On a moving gantry, a cable chain 50 wide and 22 high with a 38 bend radius follows the tool carriage, and it needs a bed to lie on. Four arms carry the bed, at 200 and 600 to each side of mid-beam, each with an M4 thread 12.5 behind the beam's cover. The chain's centre line is 41.6 behind the cover, and its fixed end is bolted through at mid-beam, 20 towards the near end, by two M4 screws 25 apart. Its moving end travels from 965 on the near side to 785 on the far side. Air cylinders begin 76 behind the cover, a motor's guard at 815 on the far side, and the near end plate at 1,035. The upper run passes 79 above the arms. From 970 to 1,020 on the near side, a belt idler's slide juts out 9.5 behind the cover, with its underside 51.5 above the arms. The carriage's seven cables, 4 to 6 thick, come in from the far end and lie in the bed as far as the chain's fixed end. Chain and cables weigh under 2 kg. 120 a year.

Between cover and cylinders there are 76 mm for a chain of 50. A standard aluminium channel, 70 x 50 x 3, fits that gap and has 64 inside, so the chain lies between two walls and can't wander into the cylinders. The 50 mm walls stay 29 below the upper run and 1.5 below the idler's slide, so they can't be any higher at the near end.

I cut it to 1,820. It starts 1,020 out on the near side, so the whole lower run is supported when the bend is at its outermost. It ends at 800 on the far side, just before the motor's guard; that half carries the cables to the chain's fixed end, and catches the upper run if that sags.

The arms' screws fall right beside the chain, so they are countersunk; the sink is 2.5 deep in a 3 mm floor, and nothing stands up to catch a link. The two chain screws go through plain 4.5 holes. Sawing, drilling and countersinking are all it needs, which suits 120 a year.

The part in OpenSCAD (millimetres):

```openscad
/*
Chain tray.

x = 0 is the channel's middle, 37.5 behind the cover, and +x looks to the cover; y = 0 is mid-beam, with the near side at -y; z = 0 lies on the arms.
TRAY_X and Y_CHAIN_X count from the beam's front edge, 137.5 ahead of the cover's back.
*/

$fn = 96;
eps = 0.01;

SIDES = [-1, 1];
CLEAR = [[3, 3.4], [4, 4.5], [5, 5.5], [6, 6.6], [8, 9], [10, 11]];
SUNK_HEAD = 2.24;  // ISO 10642: head over thread
RAIL_15 = [15, 15, 11, 60, 4.5, 7.5, 5.3, 28, 4.3, 34, 61.4, 39.4, 26, 26, 4, 5];
FEED_Y = [-600, -200, 200, 600];
TRAY_X = -175;
TRAY_W = 70;
TRAY_H = 50;
TRAY_T = 3;
TRAY_Y = [-1020, 800];
Y_CHAIN = [50, 22, 38, 30];
TONGUE_T = 3;
PLATE_T = 12;
PLATE_X = RAIL_15[7] + PLATE_T;
BOX_BACK = -191;
Y_CHAIN_X = PLATE_X + BOX_BACK - TONGUE_T - 0.1 - Y_CHAIN[0] / 2;

TRAY_SCREW_X = TRAY_X + TRAY_W / 2 - 10;
Y_CHAIN_SCREWS = [for (s = SIDES) [Y_CHAIN_X + s * Y_CHAIN[0] / 4, -20]];

// A through hole up from z = 0.
module hole(d, depth) {
    translate([0, 0, -eps])
        cylinder(d = d, h = depth + 2 * eps);
}

// A through hole up from z = 0, with its countersink at the top.
module countersunk(m, depth) {
    sink = (SUNK_HEAD - 1) * m / 2;
    hole(lookup(m, CLEAR), depth);
    translate([0, 0, depth - sink])
        cylinder(r1 = m / 2, r2 = SUNK_HEAD * m / 2 + eps, h = sink + eps);
}

module channel(w, h, t) {
    polygon([
        [-w / 2, 0], [w / 2, 0], [w / 2, h], [w / 2 - t, h],
        [w / 2 - t, t], [t - w / 2, t], [t - w / 2, h], [-w / 2, h]
    ]);
}

module tray() {
    difference() {
        translate([0, TRAY_Y[1], 0])
            rotate([90, 0, 0])
                linear_extrude(height = TRAY_Y[1] - TRAY_Y[0])
                    channel(TRAY_W, TRAY_H, TRAY_T);

        for (y = FEED_Y)
            translate([TRAY_SCREW_X - TRAY_X, y, 0])
                countersunk(4, TRAY_T);

        for (p = Y_CHAIN_SCREWS)
            translate([p[0] - TRAY_X, p[1], 0])
                hole(lookup(4, CLEAR), TRAY_T);
    }
}

tray();
```
